The brush roller of a robot vacuum is an aluminium tube, 20 mm outside and 16 mm inside, and needs an end piece with a bearing pin. Heights count outward from the tube's end face. A separate plain bearing fits over the pin. Its bore is 5.2 mm from height 3.4 to 7.6, then widens to 6.8 mm, and the bearing reaches from 3 to 11.

Owners lift the roller out to clear hair, and the bearing must then stay on the roller, yet come off by hand at a pull of about 15 N. The roller turns at 1,300 rpm with up to 5 N on this end. Soft fins sweep at 20 mm radius, and nothing rigid may come near that. 30,000 a year.

One moulding can close the tube, carry the load and hold the bearing, if its pin is also a snap. PA6 is tough enough to flex repeatedly.

A hollow spigot, 15.76 mm across and 8 mm deep, is glued into the tube with 0.12 mm of gap all round. A flange 28 mm across covers the tube's end and stays 6 mm inside the fins' sweep. An 8 mm collar then spaces the bearing, with its shoulder at height 2.8.

The 5 mm pin runs in the bore with 0.2 mm of play. It is hollow and split by a 1.6 mm slit. Two barbs, 5.9 mm across, sit just beyond the narrow bore, in its wider part. To pass, each half bends in by 0.41 mm, since the barbs' corners touch the bore first. That carries its tip, 1.8 mm further out, in by about 0.6 mm. In a 1.2 mm slit the halves could thus meet before the bearing is free; 1.6 mm leaves each about 0.2 mm to spare. The strain is about 3.5 %, by estimate. The barbs' sloping backs let the bearing come off under a firm pull; the 15 N is to be tested. Two slides form the pin under the barbs.

The part in CadQuery (millimetres):

```python
"""Roller idle end. Its pin is slit, and its two barbs are meant to keep the bearing on until a pull of about 15 N."""

import cadquery as cq

WALL = 2
ROLLER_TUBE_R = 10
ROLLER_TUBE_WALL = 2


def turned(*corners):
    """A half section (radius, z) to revolve about z."""
    return cq.Workplane("XZ").polyline(corners).close().revolve(360, (0, 0, 0), (0, 1, 0))


def roller_plug():
    """Flange at z = 0 to 2, spigot below it."""
    r = ROLLER_TUBE_R - ROLLER_TUBE_WALL - 0.12
    return turned((0, WALL), (14, WALL), (14, 0), (r, 0), (r, -7), (r - 0.5, -8), (r - 1.8, -8), (r - 2, 0), (0, 0))


IDLE_SHOULDER, IDLE_BARB, IDLE_SLIT = WALL + 0.8, WALL + 6.5, 1.6  # each half's tip bends in by 0.6 as the bearing passes

z0, z1 = IDLE_SHOULDER, IDLE_BARB
shoulder = cq.Workplane("XY", origin=(0, 0, z0))

pin = turned((0, WALL), (4, WALL), (4, z0), (2.5, z0), (2.5, z1 + 0.9), (2.1, z1 + 1.8), (0, z1 + 1.8))
barbs = turned((0, z1 - 0.8), (2.5, z1 - 0.8), (2.95, z1), (2.1, z1 + 1.8), (0, z1 + 1.8)).intersect(
    shoulder.rect(2.8, 8).extrude(20 - z0)
)

result = (
    roller_plug()
    .union(pin)
    .union(barbs)
    .cut(shoulder.circle(2.6 / 2).extrude(20 - z0))
    .cut(shoulder.rect(6, IDLE_SLIT).extrude(20 - z0))
)
```
